This lid closes the electronics end of a small hobby servo. Datum: middle of its outer bottom face, x towards the lead, heights up, mm.

- The case above starts at 6.3, 28.2 × 13.4 outside and 25.8 × 11 inside, with a post in each corner beyond x = ±10.4, y = ±3. The lid must locate it.
- Four screws, Ø1.4 with heads Ø2.9 × 1.2, come from below on 24.8 × 9.8. Their heads bear at 0.8.
- A circuit board, 22 × 10 but only 7.7 wide from x = 5.8 to 9.8, has its underside at 2.5 and parts hanging to 1.4. Its ends taper: to 3.2 wide from x = −7.6 to −11, and to 5.4 wide from x = 9.8 to 11. Motor (Ø10, x = −6.2) and ribs (x = 2.5, beyond y = ±4.2) hold it from above, the lid from below.
- A sensor, Ø9.5 at x = 6.8, has its underside at 11.5 and needs backing.
- The lead's soft neck, 5 × 2.8, crosses the +x wall centred at 5.2, its top in a notch 0.2 deep in the case's rim, and must be squeezed by 0.2.

Dry use, 200,000 a year.

Motor, sensor and board are already fixed to the case, so the lid only has to back them up. I make it a moulded ABS tray with 1.1 walls.

Three ledges stop at 2.45, 0.05 under the board: two opposite the case's ribs and one under the motor's end. Two slim retainers rise to 11.45 under the sensor, where the board is narrowed. Four tabs stand 0.8 above the rim beside the posts, with about 0.1 of clearance to its flat faces, and locate the case. The case's inner corner next to the post is rounded 0.35, and a sharp upright edge on the tab would touch it, with no clearance left. A 0.2 chamfer on that edge keeps about 0.1 there too.

The screw heads sit in corner seats 0.8 deep, so they stand 0.4 proud. The floor rises over them to keep 1.1 of material. The lead's notch starts at 3.9 and is open at the rim, so the neck drops in and the closing case squeezes it.

The gate is in the middle of the floor, in a dimple 0.4 deep that hides its stub. A 0.2 pad inside keeps 0.9 of floor there.

CAD program (CadQuery, mm):

```python
"""Bottom cover. Origin: middle of the bottom face."""

import math
import cadquery as cq

CASE_L, CASE_W, CORNER_R = 28, 13.2, 0.8
LOWER_SEAM = 6.3
WALL = 1.1
DRAFT = 0.5
LEAD_IN, INSIDE_R = 0.3, 0.35
EDGE_R = 0.2
OUTPUT_X = 6.8
SCREW_DX, SCREW_DY = 24.8, 9.8
SEAT, SEAT_R, SEAT_DEPTH = 3.3, 1.4, 0.8
POST = 3.6
SCREW_HOLE_D = 1.55
BOTTOM_R = 0.4
DIMPLE_D, DIMPLE_DEPTH, GATE_D = 2.2, 0.4, 1.0
TAB_X, TAB_Y, TAB_L, TAB_T, TAB_H = 8.7, 4.4, 1.55, 0.95, 0.8
LEDGE_X, LEDGE_Y, END_LEDGE_X, LEDGE_GAP = 2.5, 4.2, -10.0, 0.05
RETAINER_W, RETAINER_Y = 1.6, 4.05
GATE_PAD_H = 0.2
DECK_Z = 17.3
DECK_T = 1.0
POT_DECK_T = 1.6
RIB_T = 1.1
RIB_PLAY = 0.15
DECK_UNDER, POT_Z = DECK_Z - DECK_T, DECK_Z - POT_DECK_T
MOTOR_L = 13
POT_H = 4.2
BOARD_T, BOARD_TOP = 0.8, DECK_UNDER - MOTOR_L
LEAD_Z = 5.2
NECK_SQUEEZE = 0.2
NECK = (5.0, 2.8)


def lean(height):
    """How far a drafted wall moves over that height."""
    return height * math.tan(math.radians(DRAFT))


def drafted(outline, start, end):
    """The outline, drawn from one height to the other and narrowing on the way."""
    base = cq.Plane(origin=(0, 0, start), xDir=(1, 0, 0), normal=(0, 0, end - start))
    return cq.Workplane(base).placeSketch(outline).extrude(abs(end - start), taper=DRAFT)


def case_outline():
    return cq.Sketch().rect(CASE_L, CASE_W).vertices().fillet(CORNER_R)


def room_outline():
    """The inside of the case at a seam, with a screw post in each corner"""
    return (
        cq.Sketch()
        .rect(CASE_L - 2 * WALL, CASE_W - 2 * WALL)
        .rarray(CASE_L, CASE_W, 2, 2)
        .rect(2 * POST, 2 * POST, mode="s")
        .reset()
        .vertices("not (<X or >X or <Y or >Y)")
        .fillet(POST - (CASE_L - SCREW_DX) / 2)
        .reset()
        .vertices("<X or >X or <Y or >Y")
        .fillet(INSIDE_R)
        .reset()
    )


def wall_rib(x, width, start, end=CASE_W / 2 - WALL / 2):
    """The outline of a rib on the +y wall, from y = start into the wall or to y = end"""
    return cq.Sketch().push([(x, (start + end) / 2)]).rect(width, end - start).reset()


def seat_blocks(size, radius, height):
    """A rounded block on each corner of the case, reaching that size inward."""
    return (
        cq.Workplane("XY")
        .rarray(CASE_L, CASE_W, 2, 2)
        .rect(2 * size, 2 * size)
        .extrude(height)
        .edges("|Z")
        .fillet(radius)
    )


cover = drafted(case_outline(), LOWER_SEAM, 0).faces("<Z").edges().fillet(BOTTOM_R)

# Tray; its floor rises over the screw seats and the gate
gate_pad = cq.Solid.makeCone(
    DIMPLE_D / 2 + WALL, DIMPLE_D / 2 + WALL / 2, GATE_PAD_H, pnt=cq.Vector(0, 0, WALL)
)
tray = (
    drafted(room_outline(), LOWER_SEAM, WALL)
    .faces("<Z")
    .edges()
    .fillet(LEAD_IN)
    .cut(seat_blocks(SEAT + WALL, SEAT_R + WALL, SEAT_DEPTH + WALL))
    .cut(cq.Workplane(obj=gate_pad))
)
cover = cover.cut(tray)

# Four tabs beside the posts locate the middle case
pad_l = CASE_L / 2 - POST + WALL / 2 - TAB_X
pad_w = CASE_W / 2 - WALL / 2 - TAB_Y
pad = cq.Sketch().push([(TAB_X + pad_l / 2, TAB_Y + pad_w / 2)]).rect(pad_l, pad_w).reset()
# The upright edge next to the post clears the case's rounded inner corner
tab = (
    cq.Workplane(
        "XY",
        origin=(TAB_X + lean(LOWER_SEAM - WALL), TAB_Y + lean(LOWER_SEAM - WALL), LOWER_SEAM),
    )
    .box(TAB_L, TAB_T, TAB_H, centered=False)
    .edges("|Z and >X and >Y")
    .chamfer(EDGE_R)
    .faces(">Z")
    .edges()
    .chamfer(EDGE_R)
)
corner = drafted(pad, WALL, LOWER_SEAM).union(tab)
corners = corner.union(corner.mirror("XZ"))
cover = cover.union(corners).union(corners.mirror("YZ"))

# Three ledges trap the board under the motor and the middle case's ribs, and two retainers stand under the potentiometer
under_board = BOARD_TOP - BOARD_T - LEDGE_GAP
side_ledge = drafted(wall_rib(LEDGE_X, RIB_T, LEDGE_Y), WALL, under_board)
retainer_foot = drafted(
    wall_rib(
        OUTPUT_X,
        RETAINER_W + 2 * lean(LOWER_SEAM - WALL),
        RETAINER_Y - lean(LOWER_SEAM - WALL),
    ),
    WALL,
    LOWER_SEAM,
)
retainer = (
    drafted(
        wall_rib(OUTPUT_X, RETAINER_W, RETAINER_Y, CASE_W / 2 - WALL - RIB_PLAY),
        LOWER_SEAM,
        POT_Z - POT_H - LEDGE_GAP,
    )
    .faces(">Z")
    .edges(">Y")
    .chamfer(LEAD_IN)
    .union(retainer_foot)
)
for rib in (side_ledge, retainer):
    cover = cover.union(rib).union(rib.mirror("XZ"))

ledge_l = END_LEDGE_X + CASE_L / 2 - WALL / 2
ledge = cq.Sketch().push([(END_LEDGE_X - ledge_l / 2, 0)]).rect(ledge_l, RIB_T).reset()
cover = cover.union(drafted(ledge, WALL, under_board))

# Screw seats and holes
cover = cover.cut(seat_blocks(SEAT, SEAT_R, SEAT_DEPTH))
cover = (
    cover.faces("<Z")
    .edges()
    .filter(
        lambda e: abs(e.Center().x) > CASE_L / 2 - SEAT - EDGE_R
        and abs(e.Center().y) > CASE_W / 2 - SEAT - EDGE_R
    )
    .fillet(EDGE_R)
)
screw_hole = cq.Solid.makeCone(
    SCREW_HOLE_D / 2, SCREW_HOLE_D / 2 + lean(LOWER_SEAM), LOWER_SEAM
)
cover = cover.cut(
    cq.Workplane("XY")
    .rarray(SCREW_DX, SCREW_DY, 2, 2)
    .eachpoint(lambda loc: screw_hole.moved(loc))
)

# Dimple round the gate's stub
cover = cover.cut(
    cq.Workplane("XY").circle(DIMPLE_D / 2).circle(GATE_D / 2).extrude(DIMPLE_DEPTH)
)

# The notch that the strain relief's neck lies in
cover = cover.cut(
    cq.Workplane("XY", origin=(CASE_L / 2 - WALL / 2, 0, LEAD_Z)).box(
        2 * WALL, NECK[0], NECK[1] - NECK_SQUEEZE
    )
)

result = cover
```
